Each rotor of a toy quadcopter turns on a short shaft that also takes its lift.

Requirements:
- It runs in two sintered bronze bushes, bore 1.5 mm, whose outer flange faces are 10.1 mm apart. The flanges are 3.8 mm across.
- It is pushed up through both bushes from below. A plastic gear is then pressed on its top end.
- The gear's bore is 1.29 mm, blind and 3.8 mm deep; its floor stops on the shaft's end. Its mouth is countersunk to 1.77 mm and narrows to the bore within 0.5 mm, which leaves room for a step in the shaft.
- End play between gear and bushes: 0.2 mm.
- The lift, 0.44 N upward, must be held at the lower bush.
- It turns at up to 8,000 rpm. The gear drives the rotor itself, so the shaft carries no drive torque.
- It must not rust in storage, and nobody oils it.
- 800,000 a year.

The length follows from the stack: 10.1 mm over the bushes, 0.2 mm of play and 3.8 mm in the gear make 14.1 mm under the head.

The head, 2.5 mm across and 0.6 mm thick, bears on the lower flange and takes the lift without a clip or collar. At 800,000 a year it is headed from stainless wire, which wastes far less than turning a 2.5 mm bar. The journal is then ground to 1.47 mm, for 0.03 mm of clearance.

The top end is stepped down to 1.3 mm. A knurl raised there for the gear can grow to 1.4 mm and still pass the bushes without scratching them. A short cone joins the two diameters, and a 0.15 mm chamfer leads the tip into the gear. The thin end lies wholly inside the gear's bore, so hardly any of it is left unsupported.

The part in build123d (millimetres):

```python
"""Rotor shaft."""

import math
from build123d import *

RIB_DRAFT = 0.7
SHAFT_D, SHAFT_L, SHAFT_HEAD = 1.47, 14.1, (2.5, 0.6)
TIP_D = 1.3
TIP_L = 3.6
JOURNAL_L = SHAFT_L - TIP_L - 0.2


def slope(angle):
    return math.tan(math.radians(angle))


def peg(at, d, z0, z1, draft=RIB_DRAFT):
    """A cylinder of diameter d from z0 to z1, or with draft a cone that narrows toward z1."""
    plane = Plane((at[0], at[1], z0), x_dir=(1, 0, 0), z_dir=(0, 0, z1 - z0))
    if not draft:
        return Solid.make_cylinder(d / 2, abs(z1 - z0), plane)
    return Solid.make_cone(d / 2, d / 2 - abs(z1 - z0) * slope(draft), abs(z1 - z0), plane)


with BuildPart() as shaft:
    add([peg((0, 0), SHAFT_D, 0, JOURNAL_L, 0), peg((0, 0), SHAFT_D, JOURNAL_L, SHAFT_L - TIP_L, 25), peg((0, 0), TIP_D, JOURNAL_L, SHAFT_L, 0), peg((0, 0), SHAFT_HEAD[0], 0, -SHAFT_HEAD[1], 0)])
    chamfer(shaft.edges().group_by(Axis.Z)[-1], 0.15)
    fillet(shaft.edges().group_by(Axis.Z)[0], 0.2)

result = shaft.part
```
